A trigger sprayer's works need a smooth cover that also rests on the hand. Heights are from the pump body's foot, distances from its column's axis.

- Column: 23.8 mm across, 16 high, on a 28.4 mm ring 4 high.
- Cylinder: 15 mm across, level, axis at 20, running forward.
- Barrel: axis at height 34.7, 6.5 mm behind, rising forward at 15°. It is 6.2 mm across there, and leaves the cover 48.8 mm along, where it is 11.9 mm across. The nozzle, 16 mm across, starts at 49.5 and is screwed on after the cover.
- Trigger: 16.8 mm wide, pivot 39.5 mm ahead at 34.5. It swings below and needs the front underside open.
- Rear tab: 11 mm wide, 2.8 mm thick, at 24, reaching 42 mm back.
- Two barbs on the body for fastening: 10 mm ahead, 16.5 mm over both, 4 mm long, flat undersides at 19.
- The web of the thumb pushes the rear forward with about 15 N.
- Visible, unpainted; 300,000 a year.

The cover goes on from above and snaps in place, so it is a PP shell, open below, with 1.3 mm walls that lean inward. It then leaves its mould in a straight pull, once one slide is drawn. The colour is in the resin.

It is about 22 mm wide, with rounded bulges of 27 mm over the column. The front has a slot, open downward, that passes over the barrel, and the rear a notch over the tab. A rib inside the roof seats it on the barrel.

Two skirts reach down round the column to 0.3 mm above its ring, with 0.1 to 0.2 mm of play a side, and go on upward inside as ribs. Notches in the front ribs catch the body's barbs by about 0.5 mm. One slide through the open front forms them.

That catch is the weak point. I estimate that 19 to 40 N forward on the rear hem would open it, against 15 N in use, so first samples need a check.

The roof curves down to the rear, and its edges are rounded for the hand.

The model, in FreeCAD:

```python
"""Shroud."""

import math
import FreeCAD as App
import Part
from FreeCAD import Vector

DRAFT = 0.6  # degrees, where no other draft is given
LATCH_MARGIN = 0.3
WALL = 1.3
RISER_X = 6.5
CATCH_X, CATCH_Z, CATCH_Y = -10, 19, 8.25
TAB_Z = 24
TAB_R = 5.5
TAB_T = 2.8
AIM, BARREL_Z = 15, 34.7
NOZZLE_ROOT_R = 5.85
BARREL_R = 3.3
UPPER_TIER, LOWER_TIER = ((-70, -104.5, 166.6), 9.8, 1.8), ((-32, -62, 106), 11.3, 1.2)
CROWN_R, WIDEST_X, FLANK_R, SHROUD_FRONT, REAR_X, REAR_LEAN = 35, -30, 725, 48.8, 30, 8
HEM_Z, HEM_FRONT, HEM_REAR = 12, ((-43.5, 35), (-43, 31.3), (-14, 12)), ((10, 12), (20, 17.8), (31, 22))
BULGE_R, BULGE_Z, SKIRT_Z, SKIRT_BORE_R, SKIRT_GAPS = 13.4, 19, 4.3, 12.15, (7.85, 7.2)
BULGE_BLEND, SKIRT_ROUND = 2, 1
SLOT_R = NOZZLE_ROOT_R + 0.3
SPRAY = App.Placement(Vector(RISER_X, 0, BARREL_Z), App.Rotation(Vector(0, 1, 0), AIM - 90))


def lean(length, degrees=DRAFT):
    """How far a wall leans over a length."""
    return length * math.tan(math.radians(degrees))


def rounded_face(corners):
    """A flat face from its corners, each a (point, corner radius)."""
    edges, stops = [], []
    for i, (point, radius) in enumerate(corners):
        if not radius:
            stops += [point, point]
            continue
        back = (corners[i - 1][0] - point).normalize()
        onward = (corners[(i + 1) % len(corners)][0] - point).normalize()
        half = back.getAngle(onward) / 2
        start = point + back * (radius / math.tan(half))
        end = point + onward * (radius / math.tan(half))
        middle = point + (back + onward).normalize() * (radius / math.sin(half) - radius)
        edges.append(Part.Arc(start, middle, end).toShape())
        stops += [start, end]
    for i in range(0, len(stops), 2):
        edges.append(Part.LineSegment(stops[i - 1], stops[i]).toShape())
    return Part.Face(Part.Wire(Part.sortEdges(edges)[0]))


def turned(*points):
    """Revolves an outline of (radius, height) or (radius, height, corner radius) about the z axis."""
    outline = rounded_face([(Vector(p[0], 0, p[1]), p[2] if len(p) == 3 else 0) for p in points])
    return outline.revolve(Vector(0, 0, 0), Vector(0, 0, 1), 360)


def shroud_tier(tier, inset, ahead=0):
    """One storey of the shroud, or with inset the room inside it, which ahead opens to the front."""
    (cx, cz, roof_r), half, edge_r = tier
    edge_r = max(edge_r - inset, 0.5)
    side_y = -half - 1
    points = [SPRAY.multVec(Vector(up, side_y, SHROUD_FRONT - inset + ahead)) for up in (20, -48)]
    points += [
        Vector(REAR_X + lean(TAB_Z, REAR_LEAN) - inset, side_y, 1),
        Vector(REAR_X - lean(50 - TAB_Z, REAR_LEAN) - inset, side_y, 50),
    ]
    solid = Part.Face(Part.makePolygon(points + points[:1])).extrude(Vector(0, 2 * (half + 1), 0))
    roof = Part.makeTorus(roof_r - CROWN_R, CROWN_R - inset, Vector(0, 0, 0), Vector(0, 0, 1), -180, 180)
    roof.Placement = App.Placement(Vector(cx, 0, cz), App.Rotation(Vector(1, 0, 0), 90))
    solid = solid.common(roof)
    for side in (1, -1):
        flank = Part.makeCone(
            FLANK_R - inset, FLANK_R - inset - lean(72, 1), 72, Vector(WIDEST_X, side * (half - FLANK_R), -1)
        )
        solid = solid.common(flank)
    return solid.makeFillet(edge_r, [e for e in solid.Edges if e.CenterOfMass.z > 5])


def under_hem():
    """All that lies below the shroud's lower edge."""
    arc = Part.Arc(*[Vector(x, -40, z) for x, z in HEM_REAR]).toShape()
    rest = Part.makePolygon([
        Vector(x, -40, z)
        for x, z in (
            HEM_REAR[2],
            (60, HEM_REAR[2][1]),
            (60, -20),
            (-70, -20),
            (-70, HEM_FRONT[0][1]),
            *HEM_FRONT,
            HEM_REAR[0],
        )
    ])
    hem = Part.Face(Part.Wire([arc, *rest.Edges])).extrude(Vector(0, 80, 0))
    corners = [Vector(x, 0, z) for x, z in (*HEM_FRONT[1:], HEM_REAR[0])]
    return hem.makeFillet(
        4, [e for e in hem.Edges if any(e.CenterOfMass.distanceToPoint(c) < 0.01 for c in corners)]
    )


def shroud_hull():
    bulge = turned(
        (0, 0),
        (BULGE_R + lean(HEM_Z, 1), 0),
        (BULGE_R - lean(BULGE_Z + 13 - HEM_Z, 1), BULGE_Z + 13, 12.9),
        (0, BULGE_Z + 13),
    )
    hull = shroud_tier(LOWER_TIER, 0).fuse(bulge)
    # the seams between the bulge and the flanks
    zone = App.BoundBox(-10, 9, 0.5, 10, 12, 30)
    seams = [
        e for e in hull.Edges
        if all(zone.isInside(Vector(p.x, abs(p.y), p.z)) for p in e.discretize(9))
    ]
    return hull.makeFillet(BULGE_BLEND, seams).fuse(shroud_tier(UPPER_TIER, 0))


def catch_notches():
    # in the front ribs, for the body's barbs
    width = 2 * CATCH_Y + 0.4
    return Part.makeBox(4.8, width, 2.9, Vector(CATCH_X - 2.4, -width / 2, CATCH_Z - LATCH_MARGIN))


room = (
    shroud_tier(UPPER_TIER, WALL)
    .fuse(shroud_tier(LOWER_TIER, WALL, ahead=5))
    .fuse(turned(
        (0, 0),
        (SKIRT_BORE_R, 0),
        (SKIRT_BORE_R - lean(BULGE_Z + 11.8), BULGE_Z + 11.8, 11.7),
        (0, BULGE_Z + 11.8),
    ))
)

# the skirts, which go on upward inside as ribs
skirts = turned(
    (SKIRT_BORE_R - lean(SKIRT_Z), SKIRT_Z),
    (BULGE_R - 0.25, SKIRT_Z, 0.3),
    (BULGE_R - 0.15 + lean(60 - HEM_Z), 60),
    (SKIRT_BORE_R - lean(60), 60),
)
for way, gap in zip((-1, 1), SKIRT_GAPS):
    # between the skirts; it rounds their corners
    side = [
        (gap + 3, SKIRT_Z - 0.2, 0),
        (gap, SKIRT_Z, SKIRT_ROUND),
        (gap - lean(60, 0.5), SKIRT_Z + 60, 0),
    ]
    opening = rounded_face([
        (Vector(0, y, z), corner)
        for y, z, corner in [*side, *[(-y, z, corner) for y, z, corner in reversed(side)]]
    ])
    skirts = skirts.cut(opening.extrude(Vector(way * 20, 0, 0)))
# the one at -y; the other comes with the mirrored half
skirt = min(skirts.Solids, key=lambda s: s.CenterOfMass.y)

# a rib that seats the shroud on the barrel
spread = lean(10)
rib = Part.makeWedge(
    -0.4, 0, -BARREL_R, -BARREL_R - spread, -0.4 - spread,
    0.4, 10, BARREL_R, BARREL_R + spread, 0.4 + spread,
)
rib.Placement = App.Placement(Vector(RISER_X, 0, BARREL_Z + BARREL_R), App.Rotation(Vector(1, 0, 0), 90))
bounds = (
    shroud_tier(UPPER_TIER, WALL / 2)
    .fuse(shroud_tier(LOWER_TIER, WALL / 2))
    .fuse(Part.makeCylinder(BULGE_R + 1, HEM_Z))
)
skirt = skirt.fuse(rib).common(bounds)

# slot over the barrel
slot_z = SHROUD_FRONT - 3
slot_sides = Part.makePolygon([
    Vector(0, SLOT_R, slot_z),
    Vector(-10, SLOT_R + 0.3, slot_z),
    Vector(-10, -SLOT_R - 0.3, slot_z),
    Vector(0, -SLOT_R, slot_z),
])
slot_arc = Part.Arc(Vector(0, -SLOT_R, slot_z), Vector(SLOT_R, 0, slot_z), Vector(0, SLOT_R, slot_z)).toShape()
slot = Part.Face(Part.Wire([*slot_sides.Edges, slot_arc])).extrude(Vector(0, 0, 6))
slot.Placement = SPRAY

# notch over the tab
notch_top, notch_half = TAB_Z + TAB_T / 2 + 0.3, TAB_R + 0.3
notch_points = [
    Vector(REAR_X - 3, -notch_half, notch_top - 6),
    Vector(REAR_X - 3, notch_half, notch_top - 6),
    Vector(REAR_X - 3, notch_half - lean(6, 1.5), notch_top),
    Vector(REAR_X - 3, -notch_half + lean(6, 1.5), notch_top),
]
tab_notch = Part.Face(Part.makePolygon(notch_points + notch_points[:1])).extrude(Vector(6, 0, 0))

# the half at -y, then both
shroud_half = (
    shroud_hull()
    .cut(under_hem())
    .cut(room)
    .fuse(skirt)
    .cut(catch_notches())
    .cut(slot)
    .cut(tab_notch)
    .common(Part.makeBox(200, 50, 100, Vector(-100, -50, -10)))
)
shroud = shroud_half.fuse(shroud_half.mirror(Vector(0, 0, 0), Vector(0, 1, 0))).removeSplitter()

result = shroud
Part.show(result)
```
